- Heights run forward from this cover's own outer face, which is the rear mounting face of a sealed robot reducer.
- Robot: pilot 95 h7; 12 M3 bolts on an 84 mm circle, the first at 15°.
- In front: a gear rim 3 mm thick from 4.5 mm, then a bearing ring from 7.5 mm, both 89.99 mm outside, to be centred on each other. The ring has four M3 threads on the 84 mm circle from 0°. A 74 × 1.5 mm O-ring seals the rim.
- Inside the rim's 72 mm bore a thin diaphragm flexes, its underside at 7.2 mm. It leads into a barrel of 49 mm bore.
- Input shaft, 30 mm: bearing 42 × 7 mm from 8.5 mm, with a wave spring behind it, 41.6 × 35.2 mm, 2 mm high and pushing with 220 N; seal 30 × 40 × 5 mm from 0.3 mm.
- Needed: 5,000 a year, for dust and oil mist.

Three things must share one axis: gear rim, bearing ring and shaft bearing. The 90 mm bore, the clamping face and the bearing seat are therefore turned in one chucking, with the cover held on its finished outside. It is forged in C45 and normalised first, which suits a flat disc with a hub at this volume.

The hub carries the bearing inside the flexing barrel, which saves length. At 46 mm outside it has 2 mm of wall and leaves 1.5 mm for the barrel to flex.

A skirt 2.5 mm thick reaches to 10.5 mm, so it holds 3 mm of rim and 3 mm of ring. Inside 72 mm the floor is cut back to 3 mm, leaving 4.2 mm under the diaphragm.

The web between spring and seal is 1.2 mm thick. Its shear is 220 / (π × 40 × 1.2) = 1.5 MPa. Counterbores 2.1 mm deep sink low screw heads below the mounting face.

CAD program (build123d, mm):

```python
"""Rear cover."""

import math
from build123d import *

RIM_Z = 4.5  # rear cover | flexspline rim
SKIRT_Z = 10.5
REAR_D = 95.0  # pilot h7
RING_D = 90.0  # bore H6, centres the rim and the bearing ring
EDGE = 0.4
LEAD_IN = 0.3
REAR_PCD, REAR_BOLTS = 84.0, 12
BOLT_HOLE_D = 3.5
BOLT_SINK_D = 3.9
REAR_BOLT_ANGLE = 180 / REAR_BOLTS
SCREWS = 4
SCREW_HOLE_D = 3.4
COUNTERBORE_D, COUNTERBORE_DEPTH, COUNTERBORE_SINK_D = 6.0, 2.1, 6.3
RIM_BORE_D = 72.0
SEAL_WIDTH = 5.0
SHAFT_SEAL_D = 40.0
SEAL_SUNK = 0.3
SEAT_LEAD = 0.8
REAR_SEAL_Z = SEAL_SUNK + SEAL_WIDTH
RIM_ORING_D = 74.0
RIM_GROOVE_WIDTH, RIM_GROOVE_DEPTH = 2.0, 1.15
RIM_GROOVE_D = RIM_ORING_D + RIM_GROOVE_WIDTH
BEARING_D, BEARING_WIDTH = 42.0, 7.0
REAR_BEARING_Z = 8.5
REAR_WEB_BORE_D = 35.0
SPRING_FITTED = 2.0
SPRING_Z = REAR_BEARING_Z - SPRING_FITTED
HUB_D, HUB_Z = 46.0, REAR_BEARING_Z + BEARING_WIDTH
DIAPHRAGM_RELIEF_Z = RIM_Z - 1.5


def half_section(*corners):
    """The face that a round piece is revolved from; corners are (diameter, height)."""
    return Face(Wire.make_polygon([(d / 2, 0, z) for d, z in corners]))


def band(bore, outside, z0, z1):
    return half_section((bore, z0), (outside, z0), (outside, z1), (bore, z1))


def rims(piece, *corners):
    """The circular edges of a piece at these (diameter, height)."""
    circles = piece.edges().filter_by(GeomType.CIRCLE)
    return [e for e in circles for d, z in corners if abs(2 * e.radius - d) < 1e-4 and (e.arc_center - Vector(0, 0, z)).length < 1e-4]


def polar(radius, angle):
    return radius * math.cos(math.radians(angle)), radius * math.sin(math.radians(angle))


def circle_of(pcd, count, angle, z, down=False):
    """Places on a bolt circle in the face at z; down: that face looks to the rear."""
    return [Pos(*polar(pcd / 2, angle + k * 360 / count), z) * Rot(180 * down, 0, 0) for k in range(count)]


def bolt_hole(length):
    """Section of a bolt's through hole, chamfered at its mouth."""
    sink = (BOLT_SINK_D - BOLT_HOLE_D) / 2
    return half_section((0, 0), (BOLT_SINK_D, 0), (BOLT_HOLE_D, -sink), (BOLT_HOLE_D, -length), (0, -length))


def screw_hole(length):
    """Section of a counterbored hole for a factory screw."""
    sink = (COUNTERBORE_SINK_D - COUNTERBORE_D) / 2
    return half_section((0, 0), (COUNTERBORE_SINK_D, 0), (COUNTERBORE_D, -sink), (COUNTERBORE_D, -COUNTERBORE_DEPTH),
                        (SCREW_HOLE_D, -COUNTERBORE_DEPTH), (SCREW_HOLE_D, -length), (0, -length))


def holes(section, places):
    """Cuts a hole of this section at each place, in the piece that is being built."""
    hole = Solid.revolve(section, 360, Axis.Z)
    with Locations(*places):
        add(hole, mode=Mode.SUBTRACT)


def seat_lead(d, z, way):
    """Section of the lead-in to a seal's seat; way: +1 if its mouth looks to the front."""
    return half_section((0, z), (d + 2 * LEAD_IN, z), (d, z - way * SEAT_LEAD), (0, z - way * SEAT_LEAD))


with BuildPart() as cover:
    revolve(half_section((REAR_WEB_BORE_D, 0), (REAR_D, 0), (REAR_D, SKIRT_Z), (RING_D, SKIRT_Z), (RING_D, RIM_Z), (HUB_D, RIM_Z),
                         (HUB_D, HUB_Z), (REAR_WEB_BORE_D, HUB_Z)), Axis.Z)
    revolve(band(0, SHAFT_SEAL_D, 0, REAR_SEAL_Z), Axis.Z, mode=Mode.SUBTRACT)
    revolve(band(0, BEARING_D, SPRING_Z, HUB_Z), Axis.Z, mode=Mode.SUBTRACT)
    revolve(band(HUB_D, RIM_BORE_D, DIAPHRAGM_RELIEF_Z, RIM_Z), Axis.Z, mode=Mode.SUBTRACT)
    revolve(band(RIM_GROOVE_D - RIM_GROOVE_WIDTH, RIM_GROOVE_D + RIM_GROOVE_WIDTH, RIM_Z - RIM_GROOVE_DEPTH, RIM_Z), Axis.Z, mode=Mode.SUBTRACT)
    chamfer(rims(cover, (REAR_D, 0), (REAR_D, SKIRT_Z)), EDGE)
    chamfer(rims(cover, (RING_D, SKIRT_Z), (BEARING_D, HUB_Z), (HUB_D, HUB_Z)), LEAD_IN)
    revolve(seat_lead(SHAFT_SEAL_D, 0, -1), Axis.Z, mode=Mode.SUBTRACT)
    holes(bolt_hole(RIM_Z), circle_of(REAR_PCD, REAR_BOLTS, REAR_BOLT_ANGLE, 0, down=True))
    holes(screw_hole(RIM_Z), circle_of(REAR_PCD, SCREWS, 0, 0, down=True))

result = cover.part
```
